- Insulates the underside of a mains circuit board from the earthed steel floor below it.
- Datum: lower left corner of the supply's outer face; x right, y inward, z up; mm.
- Floor: top at z = 1; flat from x = 1.8 to 49.2 and up to y = 164.2, where the bends begin.
- Board: x = 4 to 47, y = 28 to 163.5, underside z = 5. A tongue with the low-voltage output, x = 12.5 to 38.5, runs on through the end wall to y = 178. Solder joints hang up to 2 below the board.
- Four standoffs, 4.2 thick, at x = 8.5 and 42.5, y = 33 and 158, are in the floor first.
- An earth terminal and its wire lie on the floor up to about y = 20.
- Mains parts need 2.5 of air to earth, or solid insulation.
- 40,000 a year.

Between floor and board there are 4 mm, and the solder joints use 2 of them. The 2 mm left are short of 2.5, so the floor needs solid insulation. Taller standoffs would take from the 2.4 mm left above the converter.

A 0.25 mm film of flame-retardant polycarbonate, with adhesive on its back, takes almost no room and can't shift. It is cut on a steel-rule die.

The sheet is 47 x 137.5 mm. It reaches 2 mm past the board at both sides and at the outer end, and ends flush with the board's shoulders at the inner end, where only the low-voltage tongue goes on. It stops short of the floor's bends, where it would lift, and of the earth terminal, which needs bare metal.

Four 7 mm holes drop over the standoffs with 1.4 mm to spare all round, so it can be laid by hand. Sideways the bends are only 0.2 mm away, so it is centred by eye between the walls, with 1 mm at each side; laid 0.5 mm off, its edge rises less than 0.1 mm. The board must keep its mains joints away from these rings.

The part in OpenSCAD (millimetres):

```openscad
// Supply film. x and y run from the brief's datum; z = 0 is the film's underside, which lies on the floor at the brief's z = 1.

$fn = 96;

PSU_W = 51;
SUPPLY_BOARD_Y = [28, 163.5];
SUPPLY_HOLES = [for (x = [8.5, 42.5], y = [33, 158]) [x, y]];
FILM = 0.25;
FILM_HOLE = 7;
CORNER_R = 2;

function about(middle, size) = [middle - size / 2, middle + size / 2];

xs = about(PSU_W / 2, PSU_W - 4);
ys = [SUPPLY_BOARD_Y[0] - 2, SUPPLY_BOARD_Y[1]];

module sheet() {
    translate([xs[0], ys[0]])
        offset(r = CORNER_R) offset(delta = -CORNER_R)
            square([xs[1] - xs[0], ys[1] - ys[0]]);
}

module cutouts() {
    for (p = SUPPLY_HOLES)
        translate(p) circle(d = FILM_HOLE);
}

linear_extrude(FILM)
    difference() {
        sheet();
        cutouts();
    }
```
